A cast epoxy rotor swings in a sealed SF6 housing and needs support at its rear end. It is lowered in from above with the bearing already on its journal, and the lid then closes the housing. Heights count from the rotor's axis, depths from the inside of the rear wall.

- Journal: epoxy, 23.8 mm in diameter, ending 4.2 mm in front of the wall. A loose shim, 0.5 to 3.5 mm thick, goes behind it to set the end float.
- Pocket in the housing: 36 mm wide and 14 mm deep, with a half-round floor about the rotor's axis, open at the top. A lip in front of it leaves an opening 28 mm wide.
- A rib of the lid comes down to 42 mm above the axis.
- Motion: 60° each way, 8,000 operations.
- Steady load: half of a rotor of at most 8 kg, or 40 N. Short-circuit forces are still to be tested.
- No lubrication or service for life; no loose fasteners inside.
- Gas: the switch breaks its load current in it. The arcs leave acid products, among them hydrogen fluoride where there is a trace of moisture. A molecular sieve pack in the housing takes them up by and by.
- Annual volume: 2,000.

Since the rotor comes in from above, the bearing is a block that drops into the pocket with it. Its lower end is a half circle that settles on the pocket's round floor and so finds the rotor's axis. It measures 35.6 × 13.9 mm, 0.4 mm under the pocket's width and 0.1 mm under its depth. The block reaches up to 41.5 mm above the axis, just under the lid's rib, which keeps it down, so it needs no screw. It is 59.3 mm high in a space of 60 mm, which leaves 0.7 mm under the rib. Warmed by 50 K, a plastic block of this height outgrows the resin by 0.2 to 0.3 mm, and the castings scatter too. With its top at 42 mm it would have only 0.2 mm there, so the rib would squeeze the block and the block would push at the lid. Across the pocket the same warmth makes the block outgrow the resin by 0.12 to 0.18 mm. With only 0.1 mm of play it would press on the pocket's walls; with 0.4 mm it stays free, and sits only 0.2 mm below the pocket's axis.

The bore is 24 mm, which gives the journal 0.2 mm of play. It is blind: a 2 mm floor backs the shim and keeps the rotor's end off the resin wall. The journal runs in it over 9.7 mm, and the rotor's weight gives only 40 / (23.8 × 9.7) = 0.17 MPa.

Acetal slides dry on epoxy, which a bearing sealed in for life must do. But it doesn't stand hydrogen fluoride, and the sieve can't keep every trace of that off the bearing. So the block is of PVDF, which stands the acid, slides dry at this low pressure and comes as plate too. The block is milled and bored from plate, then turned over and faced. At 2,000 a year such a simple outline doesn't call for a mould.

The model is in OpenSCAD.

```openscad
// Rear bearing, of PVDF, drawn lying on its back: y is the height above the rotor's axis,
// and z the depth forward from the rear wall.

$fn = 192;

JOINT_H = 42;
BEARING_W = 36;
BEARING_T = 14;
JOURNAL_D = 24;
BEARING_FLOOR = 2;

// Warm PVDF outgrows the resin, so the block has play across the pocket and under the lid's rib.
width = BEARING_W - 0.4;
top = JOINT_H - 0.5;
length = BEARING_T - 0.1;

module bearing() {
    difference() {
        linear_extrude(length)
            union() {
                circle(d = width);
                translate([-width / 2, 0])
                    square([width, top]);
            }
        translate([0, 0, BEARING_FLOOR])
            cylinder(d = JOURNAL_D, h = length);
    }
}

bearing();
```
